- Body of a hanging picking robot; it also houses the tool motor (top at z 180), a 110 x 72 board and wiring. 150 a year.
- Datum: centreline, with z = 0 at the shoulder axes. Angles run anticlockwise from the front, seen from above.
- Frame: flat face at z 202, four M10 threads on a 464 circle, the first at −13°.
- Three drive housings, at 0, 120 and 240°, meet it at z 100. From a point 150 out (x tangential, y inward): M10 threads (40, −24), (66, −16), (40, 40), (66, 40); 8 mm dowels (53, −40), (53, 62); 24 mm cable way (62, 12).
- Tool drive: 100 mm spigot, shoulder at z 100, four M6 on 118.
- Lid: 422 across, 5 thick, eight M5 on 408, below the frame.
- Upright connector plate, 200 x 78, at 207°, 226 out, z 143.
- The whole robot weighs 67 kg; 140 N m peak per housing. Card dust.

The dish has to join a frame, three drives and a motor in one stiff piece. At 150 a year I sand cast it in A356 and mill only the seats; a die wouldn't pay.

It is a pan 440 mm across with floor and wall 15 mm thick. Ribs 12 mm thick run outward beside each housing. Under the housing screws the floor is raised, and their seats at z 122 leave 22 mm of metal above the joint.

Four lugs, 80 mm across, carry the frame bolts. The bolts stand at 232 mm radius, outside the rim, so they go in from below with the lid closed. The lid's seat is at z 187: 7 mm above the motor, with the lid's top 10 mm below the frame. An O-ring groove runs inside the lid screws.

A flat boss takes the connector plate, with a 176 x 50 mm window behind it for the wiring. Outer walls have 1.2° of draft.

CAD program (FreeCAD, mm):

```python
"""Dish."""

import math
import FreeCAD as App
import Part
from FreeCAD import Vector

SHOULDER_R = 150  # shoulder axes from the centre; the fixed pieces are drawn from their level
PITCH = {3: 0.5, 4: 0.7, 5: 0.8, 6: 1, 8: 1.25, 10: 1.5}
TAP_DRILL = {3: 2.5, 4: 3.3, 5: 4.2, 6: 5, 8: 6.8, 10: 8.5}
CLEAR = {3: 3.4, 4: 4.5, 5: 5.5, 6: 6.6, 10: 11}
LEAD_IN = 0.5  # chamfer at bores and spigots
DRAFT = 1.2  # degrees, on the castings
DISH_R, DISH_TOP, RIM_Z, FLOOR_Z, FLOOR_R = 220, 190, 138, 103, 184
DISH_PARTING = 187
WELL_R, WELL_FLOOR_R, WELL_KNEE, WELL_Z = 205, 178, 144, 118  # the room inside: floor and wall are 15 thick
LIP_R, LIP_Z = 191, 178  # the flange under the lid
LID_SEAT_R, LID_SEAT_Z, LID_SCREW_R, LID_SCREWS = 212, 187, 204, 8
LID_RING, LID_GROOVE_W, LID_GROOVE_DEEP = (390, 3), 4, 2.3  # O-ring inside the screws, squeezed 23%
LUGS, LUG_ANGLE, LUG_AT, LUG_R, LUG_Z, LUG_TOP = 4, -13, 216, 40, 167, 202
BOLT_AT, BOLT_SEAT_D, BOLT_SEAT_Z = 232, 18, 168.5
RIB_T, RIB_TOP, RIB_ANGLES = 12, 130, (0, 48)  # on both sides of each housing
HUB_R, BOSS_R, BOSS_Z = 67, 7, 131  # machined bosses on the floor
PLINTH, PLINTH_AT, PLINTH_Z = (58, 96), (53, 8), 125  # raised floor under each housing's screws and grommet
PAD_Z, PAD_SCREW_Z, PAD_SCREW_SEAT = 100, 122, 18  # joint face of the housings, seats of their screws
EARTH_AT, EARTH_ANGLES, EARTH_TURN = 150, (305, 320, 335), 135  # a boss for each earth lead: supply, connector plate and lid
CLIP_PLACES = [(-35, -90, 60), (-40, 95, -15), (15, 155, 30), (-85, 100, -35), (-5, 95, 210)]  # x, y and turn of the clips on the motor leads
POST_X0 = 26
POST_X1 = 80
POST_OUT = -56
POST_IN = 76
POST_EDGE = 10
PAD_SCREWS = [(40, -24), (66, -16), (40, 40), (66, 40)]
PAD_DOWELS, PAD_DOWEL_D, PAD_DOWEL_L = [(53, -40), (53, 62)], 8, 20
CABLE_WAY, CABLE_WAY_D = (62, 12), 24
SEAT_TOP_R = 78
SEAT_D = 100
SEAT_PCD = 118
PANEL_ANGLE, PANEL_AT, PANEL_Z, PANEL_BOSS_W, PANEL_STOCK = 207, 226, 143, 208, 2.5  # upright on the back of the rim, clear of the ceiling
WINDOW = (176, 50)
WINDOW_FROM = 155
PANEL_SCREWS = [(x, y) for x in (-94, -32, 32, 94) for y in (-32, 32)]
BOARD_ANGLE = 85
BOARD_AT = 121
BOARD_HOLES = [(x, y) for x in (-32, 32) for y in (-30, 30)]
SLOPE = math.tan(math.radians(DRAFT))
ORIGIN, AXIS_Z = Vector(0, 0, 0), Vector(0, 0, 1)


def polar(r, angle):
    return r * math.cos(math.radians(angle)), r * math.sin(math.radians(angle))


def ring(pcd, count, start=0):
    return [polar(pcd / 2, start + 360 * k / count) for k in range(count)]


def pos(x, y, z=0, turn=0):
    """A frame at x, y, z, turned about its own z axis."""
    return App.Placement(Vector(x, y, z), App.Rotation(AXIS_Z, turn))


def tilt(angle):
    """A frame turned about the x axis."""
    return App.Placement(ORIGIN, App.Rotation(Vector(1, 0, 0), angle))


def bearing_of(angle, r=0, z=0):
    """A frame on the dish, turned from the front about the centre and moved out by r."""
    return pos(0, 0, 0, angle) * pos(0, -r, z)


def placed(shape, frames):
    """A copy of the shape in each frame."""
    return [shape.transformed(frame.toMatrix()) for frame in frames]


def rounded(corners):
    """A closed wire through (point, radius) corners."""
    edges, spans = [], []
    for k, (p, r) in enumerate(corners):
        if not r:
            spans.append((p, p, None))
            continue
        back = (corners[k - 1][0] - p).normalize()
        ahead = (corners[(k + 1) % len(corners)][0] - p).normalize()
        half = back.getAngle(ahead) / 2
        reach = r / math.tan(half)
        middle = p + (back + ahead).normalize() * (r / math.sin(half) - r)
        spans.append((p + back * reach, p + ahead * reach, middle))
    for k, (start, end, middle) in enumerate(spans):
        if middle is not None:
            edges.append(Part.Arc(start, middle, end).toShape())
        edges.append(Part.LineSegment(end, spans[(k + 1) % len(spans)][0]).toShape())
    return Part.Wire(edges)


def outline(*points, y=0):
    """A closed upright face through (x, z) points; a third number rounds that corner."""
    return Part.Face(rounded([(Vector(p[0], y, p[1]), p[2] if len(p) == 3 else 0) for p in points]))


def revolved(face, seam=0):
    """The face turned about the z axis, with the seam at the given angle."""
    return face.revolve(ORIGIN, AXIS_Z, 360).rotated(ORIGIN, AXIS_Z, seam)


def rectangle(length, width, r, z=0):
    """A rounded rectangle centred on the z axis."""
    x, y = length / 2, width / 2
    return rounded([(Vector(u, v, z), r) for u, v in ((-x, -y), (x, -y), (x, y), (-x, y))])


def tapered(length, width, r, height, taper):
    """A rounded block that narrows upwards by the taper."""
    grow = -height * math.tan(math.radians(taper))
    top = rectangle(length + 2 * grow, width + 2 * grow, r + grow, height)
    return Part.makeLoft([rectangle(length, width, r), top], True, True)


def bore(part, places, d, depth, lead_in=0.0):
    """A flat-bottomed hole down from each of the places."""
    part = part.cut(placed(Part.makeCylinder(d / 2, depth, Vector(0, 0, -depth)), places))
    if lead_in:
        part = part.cut(placed(Part.makeCone(d / 2, d / 2 + lead_in, lead_in, Vector(0, 0, -lead_in)), places))
    return part


def tapped(part, places, m, depth):
    """A blind thread at its major diameter, with the tap drill three pitches deeper."""
    part = bore(part, places, m, depth)
    return bore(part, places, TAP_DRILL[m], depth + 3 * PITCH[m])


DRIVES = [bearing_of(120 * k, SHOULDER_R) for k in range(3)]
LUG_FRAMES = [bearing_of(LUG_ANGLE + 360 * k / LUGS) for k in range(LUGS)]
BOARD_FRAME = bearing_of(BOARD_ANGLE, BOARD_AT)
EARTH_FRAMES = [bearing_of(angle, EARTH_AT) * pos(0, 0, 0, EARTH_TURN) for angle in EARTH_ANGLES]
CLIP_FRAMES = [pos(x, y, 0, turn) for x, y, turn in CLIP_PLACES]
PANEL_FRAME = bearing_of(PANEL_ANGLE, PANEL_AT, PANEL_Z) * tilt(90)  # z outward, y up
PANEL_SEAM = PANEL_ANGLE - 90  # seams of the pan and the well run behind the connector plate


def dish_outside(stock=0):
    """Pan, lugs, the pads for the housings and the boss for the connector plate."""
    rim_r = DISH_R + (DISH_PARTING - RIM_Z) * SLOPE
    pan = revolved(outline((0, FLOOR_Z), (FLOOR_R, FLOOR_Z, 10), (DISH_R, RIM_Z, 5), (rim_r, DISH_PARTING), (0, DISH_PARTING)), PANEL_SEAM)
    rim = Part.makeCone(rim_r, rim_r - 2, DISH_TOP - DISH_PARTING, Vector(0, 0, DISH_PARTING))
    rim = rim.rotated(ORIGIN, AXIS_Z, LUG_ANGLE - 90)
    lug = revolved(outline((0, LUG_Z), (LUG_R - 0.5, LUG_Z, 4), (LUG_R, DISH_PARTING), (LUG_R - 0.5, LUG_TOP + stock), (0, LUG_TOP + stock)), 90)
    lugs = placed(lug, [frame * pos(0, -LUG_AT) for frame in LUG_FRAMES])
    block = tapered(POST_X1 - POST_X0, POST_IN - POST_OUT, POST_EDGE, RIM_Z + 6 - PAD_Z + stock, -DRAFT)
    pad_at = pos((POST_X0 + POST_X1) / 2, (POST_OUT + POST_IN) / 2, PAD_Z - stock)
    pads = placed(block, [drive * pad_at for drive in DRIVES])
    boss_deep = PANEL_AT - WINDOW_FROM + 20
    boss = tapered(PANEL_BOSS_W, boss_deep, 4, DISH_PARTING - FLOOR_Z, -DRAFT)
    bosses = placed(boss, [bearing_of(PANEL_ANGLE, PANEL_AT + PANEL_STOCK) * pos(0, boss_deep / 2, FLOOR_Z)])
    seat = revolved(outline((SEAT_D / 2 - 2.5, FLOOR_Z), (SEAT_D / 2 - 2 + stock / 6, PAD_Z - stock), (SEAT_TOP_R - stock / 6, PAD_Z - stock), (SEAT_TOP_R + 0.5, FLOOR_Z)))
    return pan.multiFuse([rim] + lugs + pads + bosses + [seat]).removeSplitter()


def dish_room(stock=0):
    """The well of the dish, round its ribs and bosses, and the window behind the connector plate."""
    top, foot = LUG_TOP + 10, WELL_Z - 1
    room = revolved(outline((0, WELL_Z), (WELL_FLOOR_R, WELL_Z, 12), (WELL_R, WELL_KNEE, 12), (WELL_R + 0.5, LIP_Z - WELL_R + LIP_R, 6), (LIP_R, LIP_Z), (LIP_R - 0.3, DISH_TOP - 1),
                            (LID_SEAT_R - 2, DISH_TOP - 1), (LID_SEAT_R - 3, top), (0, top)), PANEL_SEAM)
    rib = outline((-RIB_T / 2 - 6, WELL_Z - 2), (RIB_T / 2 + 6, WELL_Z - 2), (RIB_T / 2 + 1, WELL_Z, 4), (RIB_T / 2, RIB_TOP, 4), (-RIB_T / 2, RIB_TOP, 4), (-RIB_T / 2 - 1, WELL_Z, 4),
                  y=4 - HUB_R).extrude(Vector(0, HUB_R - LID_SCREW_R, 0))
    room = room.cut(placed(rib, [bearing_of(120 * k + angle) for k in range(3) for angle in RIB_ANGLES]))
    plinth = tapered(*PLINTH, POST_EDGE, PLINTH_Z - foot, 20)
    room = room.cut(placed(plinth, [drive * pos(*PLINTH_AT, foot) for drive in DRIVES]))
    room = room.cut(revolved(outline((0, foot), (HUB_R + 7, foot), (HUB_R - stock / 2, BOSS_Z + stock), (0, BOSS_Z + stock)), PANEL_SEAM))
    boss = Part.makeCone(BOSS_R + (BOSS_Z - foot) / 5, BOSS_R - stock / 5, BOSS_Z + stock - foot)
    boss_frames = [BOARD_FRAME * pos(x, y, foot) for x, y in BOARD_HOLES] + [frame * pos(0, 0, foot) for frame in EARTH_FRAMES + CLIP_FRAMES]
    room = room.cut(placed(boss, boss_frames))
    window = Part.Face(rectangle(*WINDOW, 6)).extrude(Vector(0, 0, PANEL_AT - WINDOW_FROM + 10))
    return room.multiFuse(placed(window, [PANEL_FRAME * pos(0, 0, WINDOW_FROM - PANEL_AT)])).removeSplitter()


dish = dish_outside().cut(dish_room())
dish = bore(dish, [pos(0, 0, LUG_TOP)], 2 * LID_SEAT_R, LUG_TOP - LID_SEAT_Z)
dish = bore(dish, [frame * pos(0, -BOLT_AT, LUG_TOP) for frame in LUG_FRAMES], CLEAR[10], LUG_TOP - LUG_Z)
dish = bore(dish, [frame * pos(0, -BOLT_AT, BOLT_SEAT_Z) for frame in LUG_FRAMES], BOLT_SEAT_D, 3)

groove_at = Vector(0, 0, LID_SEAT_Z - LID_GROOVE_DEEP)
groove = Part.makeCylinder((sum(LID_RING) + LID_GROOVE_W) / 2, LID_GROOVE_DEEP, groove_at)
groove = groove.cut(Part.makeCylinder((sum(LID_RING) - LID_GROOVE_W) / 2, LID_GROOVE_DEEP, groove_at))
dish = dish.cut(groove)
dish = tapped(dish, [pos(x, y, LID_SEAT_Z) for x, y in ring(2 * LID_SCREW_R, LID_SCREWS)], 5, 13)

dish = bore(dish, [pos(0, 0, BOSS_Z)], SEAT_D, BOSS_Z - PAD_Z, LEAD_IN)
dish = bore(dish, [pos(x, y, BOSS_Z) for x, y in ring(SEAT_PCD, 4, 45)], CLEAR[6], BOSS_Z - PAD_Z)
dish = tapped(dish, [BOARD_FRAME * pos(x, y, BOSS_Z) for x, y in BOARD_HOLES], 3, 8)
dish = tapped(dish, [frame * pos(0, 0, BOSS_Z) for frame in EARTH_FRAMES], 5, 12)
dish = tapped(dish, [frame * pos(0, 0, BOSS_Z) for frame in CLIP_FRAMES], 4, 10)

pad_screw_frames = [drive * pos(x, y, DISH_TOP) for drive in DRIVES for x, y in PAD_SCREWS]
dish = bore(dish, pad_screw_frames, PAD_SCREW_SEAT, DISH_TOP - PAD_SCREW_Z)
dish = bore(dish, pad_screw_frames, CLEAR[10], DISH_TOP - PAD_Z)
dish = bore(dish, [drive * pos(*CABLE_WAY, PLINTH_Z) for drive in DRIVES], CABLE_WAY_D, PLINTH_Z - PAD_Z)

panel_face = Part.makeBox(2 * PANEL_BOSS_W, PANEL_BOSS_W, 10, Vector(-PANEL_BOSS_W, -PANEL_BOSS_W / 2, 0))
dish = dish.cut(placed(panel_face, [PANEL_FRAME]))
dish = tapped(dish, [PANEL_FRAME * pos(x, y) for x, y in PANEL_SCREWS], 4, 11)

dowel_frames = [drive * pos(x, y, PAD_Z) * tilt(180) for drive in DRIVES for x, y in PAD_DOWELS]
dish = bore(dish, dowel_frames, PAD_DOWEL_D, PAD_DOWEL_L / 2)
dish = bore(dish, dowel_frames, PAD_DOWEL_D - 0.2, PAD_DOWEL_L / 2 + 1)

result = dish.removeSplitter()
Part.show(result)
```
